Please design the lid that permanently closes the opening in the top of our quadcopter's nose shell.

The shell is painted nylon, 1.5 mm thick, with a flat deck. Take the datum on the deck's upper face, at the centre of an ellipse with half-axes of 43 mm across and 62 mm fore and aft. The opening is the front part of that ellipse, cut off straight 15 mm ahead of the centre. Flat deck surrounds it by 6 mm at the narrowest places, where the shell then curves down. A metal plate with its screw heads hangs 8 mm above the deck over the rear edge.

The lid sees only airflow, fingers, sun and drizzle. It is never removed, and it should look like part of the shell. We need 100 a year.

The lid has no load to speak of, so matching the shell and locating itself are what matter. I make it of sintered PA12, painted like its neighbour; 100 a year would not repay a mould.

The plate is 1.5 mm thick, the same as the shell, and overlaps the opening by about 7 mm on every side, so its rim overhangs the flat deck by up to 1 mm in places. That ring is the bonding face, and since the lid never comes off it needs no screws. It comes out about 99 mm wide and 61 mm long, and stands 1.5 mm above the deck, well below the metal plate.

A step on the underside, 1 mm deep, drops into the opening with 0.3 mm of play all round. It centres the lid while the adhesive sets, and it stays within the 1.5 mm deck. The curved upper edge has a 0.6 mm chamfer, so the rim stands out less.

CAD program (build123d, mm):

```python
"""Nose cover. The datum, the ellipse's centre on the deck's upper face, lies at (0, -140, 0), and the nose points to -y."""

from build123d import *

WALL = 1.5
LIP_PLAY = 0.3
COVER_Y, COVER_HALF, COVER_LONG, COVER_END, COVER_LEDGE = -140, 50, 69, -148, 7
CUT = Mode.SUBTRACT


def cover_outline(inset):
    with BuildSketch() as outline:
        with Locations((0, COVER_Y)):
            Ellipse(COVER_HALF - inset, COVER_LONG - inset)
        with Locations((0, COVER_END - inset)):
            Rectangle(4 * COVER_HALF, 2 * COVER_LONG, align=(Align.CENTER, Align.MIN), mode=CUT)
    return outline.sketch.face()


with BuildPart() as cover:
    extrude(cover_outline(0), WALL, dir=(0, 0, 1))
    chamfer(cover.edges().group_by(Axis.Z)[-1].filter_by(GeomType.ELLIPSE), 0.6)
    extrude(cover_outline(COVER_LEDGE + LIP_PLAY), 1, dir=(0, 0, -1))

result = cover.part
```
